In a robot's wrist, a short shaft takes drive from a belt pulley into a strain wave reducer. Count from the reducer's face, positive inward. Two bearings, 8 mm bore by 5 mm wide, sit at -13 to -8 and at 2 to 7 mm. The pulley has an 8 mm bore 9.5 mm long, starts at -13 mm and goes outward; it has a 3 mm keyway and an M3 set screw. The wave generator has a 6 mm bore with a flat, lies from 11 to 17 mm, and must be held against thrust both ways. Torque peaks at 0.47 N m and speed at about 7,400 rpm. The production rate is 4,000 a year.

Three neighbours set the order along the shaft: pulley, two bearings, wave generator. One 8 mm diameter runs under pulley and bearings, so it can be ground in one pass. A 10 mm collar fills the gap from 7 to 11 mm. The inner bearing stops on one side of it and the wave generator on the other.

The last step is 6 mm with a flat, and ends 0.3 mm short of the wave generator, so that the washer under an M3 end screw clamps the generator and not the shaft. The peak torque puts 11 MPa in a plain 6 mm section, and well under 20 MPa with the flat and the thread taken out.

At the other end a keyseat carries the pulley's torque, and a flat opposite takes its set screw. The shaft is turned from 42CrMo4 bar, 39.7 mm long; flats, keyseat and thread are milled before the fits are ground.

The part in CadQuery (millimetres):

```python
"""J5 input shaft."""

import cadquery as cq

SLIP, SNUG = 0.04, 0.01  # play of a pilot; interference of an inner or a small outer bearing ring
PITCH = 0.5
TAP_DRILL = 2.5
DRILL_POINT = 0.3  # length of a drill's cone, in diameters
KEY = (3, 8, 1.8)  # DIN 6885 A: width and height, length, depth of the seat; the 8 mm shafts take the key of their motors
BORE, WAVE_FROM, WAVE_TO = 6, 11, 17
FLAT = 0.5
EDGE = 0.3
PULLEY_KEY = -17.5  # along the shaft
SCREW = 3

# Pulley or gear, keyed on the first step; the wave generator on the last, under an end screw.
start, shoulder = -23, 7
end = WAVE_TO - EDGE
r_shaft = (8 + SNUG / 2) / 2
r_collar = 10 / 2
r_hub = (BORE - SLIP / 2) / 2

outside = [
    (0, start),
    (r_shaft - EDGE, start),
    (r_shaft, start + EDGE),
    (r_shaft, shoulder),
    (r_collar - EDGE, shoulder),
    (r_collar, shoulder + EDGE),
    (r_collar, WAVE_FROM - EDGE),
    (r_collar - EDGE, WAVE_FROM),
    (r_hub, WAVE_FROM),
    (r_hub, end - EDGE),
    (r_hub - EDGE, end),
    (0, end),
]
shaft = cq.Workplane("XZ").polyline(outside).close().revolve(360, (0, 0), (0, 1))

# flats, toward x
pulley_flat = cq.Workplane("XY", origin=(8 / 2 - FLAT, 0, start)).box(
    2 * FLAT, 16, 9.5, centered=(False, True, False)
)
hub_flat = cq.Workplane("XY", origin=(BORE / 2 - FLAT, 0, WAVE_FROM)).box(
    2 * FLAT, 16, end - WAVE_FROM, centered=(False, True, False)
)

# keyseat, toward -x of the shaft, opposite its flat
width, length, depth = KEY
keyseat = (
    cq.Workplane("YZ", origin=(-8 / 2, 0, PULLEY_KEY))
    .slot2D(length, width, 90)
    .extrude(depth)
)

# end screw
tap_depth = 2.6 * SCREW + 0.5
drill_depth = tap_depth + 2 * PITCH
end_screw = (
    cq.Workplane("XZ", origin=(0, 0, end))
    .polyline([
        (0, 0),
        (SCREW / 2, 0),
        (SCREW / 2, -tap_depth),
        (TAP_DRILL / 2, -tap_depth),
        (TAP_DRILL / 2, -drill_depth),
        (0, -drill_depth - DRILL_POINT * TAP_DRILL),
    ])
    .close()
    .revolve(360, (0, 0), (0, 1))
)

result = shaft.cut(pulley_flat).cut(keyseat).cut(hub_flat).cut(end_screw)
```
